Needed: the upper balance weight for the spindle of an orbital shaker, 2,000 a year.

A platform circles on the spindle's crank pin, and this weight pulls the other way. Together with a smaller weight lower down, it must cancel both the platform's force and its rocking. For that it needs an unbalance of 3.4 kg mm, opposite the pin, with its middle 7.5 mm above the chassis.

It sits on a spindle of 14.98 mm diameter. On the pin's side the spindle has a round dimple, 5.1 mm across, whose floor lies 5 mm from the axis, also 7.5 mm above the chassis.

The room is a disc: from the chassis' top to the platform's carrier, 16 mm above it, and out to 43.5 mm from the axis, where a crank turns. Leave running clearance on all sides. Top speed is 3,000 rpm, and the weight must neither slip nor turn on the spindle. The air inside the case is dry.

The room decides the material. Half a disc of aluminium that filled it would give ⅔ × 43.5³ × 16 × 2.7e-6 = 2.4 kg mm, too little. Steel does it with clearance to spare.

I cut the weight by laser from 12 mm S235 plate, then ream, tap and zinc-plate it. A half-disc puts all its mass on the useful side. With a radius of 38.5 mm, and less the half of the 14 mm radius boss that lies on the pin's side, it gives ⅔ × (38.5³ − 14³) × 12 × 7.85e-6 = 3.41 kg mm. It clears the crank by 5 mm, the chassis by 1.5 mm and the carrier by 2.5 mm.

At 3,000 rpm it pulls with 0.00341 × 314² = 336 N. An M5 set screw through the boss enters the spindle's dimple, so the weight can't turn or climb. The screw is on the pin's side, where the pull presses it into the dimple. It is 8 mm long and has 5.5 mm of thread in the boss. It goes in with threadlocker, since shaking could otherwise work it loose and free the weight.

The model, in CadQuery:

```python
"""Counterweight. z = 0 is its underside, 1.5 mm above the chassis; the crank pin lies toward -Y."""

import cadquery as cq

SPINDLE_BEARING = (15, 32, 9)
WEIGHT_R = 38.5
WEIGHT_BOSS = 14
WEIGHT_T = 12


def weight_plan(r, boss):
    return (
        cq.Workplane("XY")
        .moveTo(-r, 0)
        .threePointArc((0, r), (r, 0))
        .lineTo(boss, 0)
        .threePointArc((0, -boss), (-boss, 0))
        .close()
    )


weight = (
    weight_plan(WEIGHT_R, WEIGHT_BOSS)
    .extrude(WEIGHT_T)
    .edges("|Z")
    .fillet(3)
    .faces(">Z")
    .workplane(origin=(0, 0, 0))
    .hole(SPINDLE_BEARING[0])
)
weight = weight.cut(
    cq.Workplane("XZ", origin=(0, 0, WEIGHT_T / 2)).circle(2.5).extrude(WEIGHT_BOSS + 1)  # M5
)

result = weight
```
